A drone's fuselage hangs from its wing by two beams, and this is the left one. Lengthwise distances start at the front frame's front face.

- It spans two frames, each 4 mm thick, whose outer faces are 674 mm apart. It is bonded where it passes through them.
- The wing stands on its top and is held by two M8 screws from below, at 244 and 420 mm, both 150 mm left of the centreline.
- The screw heads are 13 mm across and need room for a key.
- Free width: 126 to 175 mm from the centreline.
- The fuselage's share on this beam is 343 N for each g, nearly all at the front screw. It must bear 5 g.
- Damp, salty air; 60 a year.

The wing needs a flat seat with access from below, and the load needs depth. An angle section gives both, and it can be sawn from stock: 30 mm wide, 40 mm deep, 3 mm thick, in 6061-T6.

The beam is 674 mm long, flush with both frames. With the load 240 mm from the near support and 426 mm from the far one, the moment is 343 x 0.240 x 0.426 / 0.666 = 53 N m for each g. Across the front screw's hole the section modulus is 1,120 mm³, so that is about 47 MPa, or 235 MPa at 5 g. The alloy yields near 276 MPa.

The upright flange is on the outboard side and the flat one points inboard. Its 9 mm holes lie 15 mm from the corner, so a screw head clears the upright by 5.5 mm. Paint protects it.

The part in build123d (millimetres):

```python
"""Left wing beam.
x points left from the upright's outer face, which is 165 from the centreline; z points up from the beam's top.
y points aft, and the front frame's front face is at y = -290."""

from build123d import *

PANEL = 4
CLEAR = {3: 3.4, 4: 4.5, 5: 5.5, 6: 6.6, 8: 9}  # clearance holes
Z = Vector(0, 0, 1)
BAY = (-286, 380)  # between the main frames
DECK = (BAY[0] - PANEL, BAY[1] + PANEL)
BEAM = (30, 40, 3)
SPAR = (34, 34, 3, 4)
SPAR_Y = -20
REAR_SPAR_Y = 130
FRONT_LUG = (42, 18, 33)
WING_SCREW_YS = (SPAR_Y - (SPAR[0] + FRONT_LUG[1]) / 2, REAR_SPAR_Y)


def rod(at, along, d, length, mode=Mode.ADD):
    add(Solid.make_cylinder(d / 2, length, Plane(Vector(at), z_dir=along)), mode=mode)


def bore(at, along, d, depth):
    rod(at, along, d, depth, Mode.SUBTRACT)


def block(xs, ys, zs, mode=Mode.ADD):
    low, high = zip(*map(sorted, (xs, ys, zs)))
    add(Solid.make_box(*(b - a for a, b in zip(low, high)), Plane(low)), mode=mode)


side = 1

width, height, wall = BEAM
with BuildPart() as part:
    block((0, -side * width), DECK, (-wall, 0))
    block((0, -side * wall), DECK, (-height, 0))
    for y in WING_SCREW_YS:
        bore((-side * width / 2, y, 0), -Z, CLEAR[8], wall)

result = part.part
```
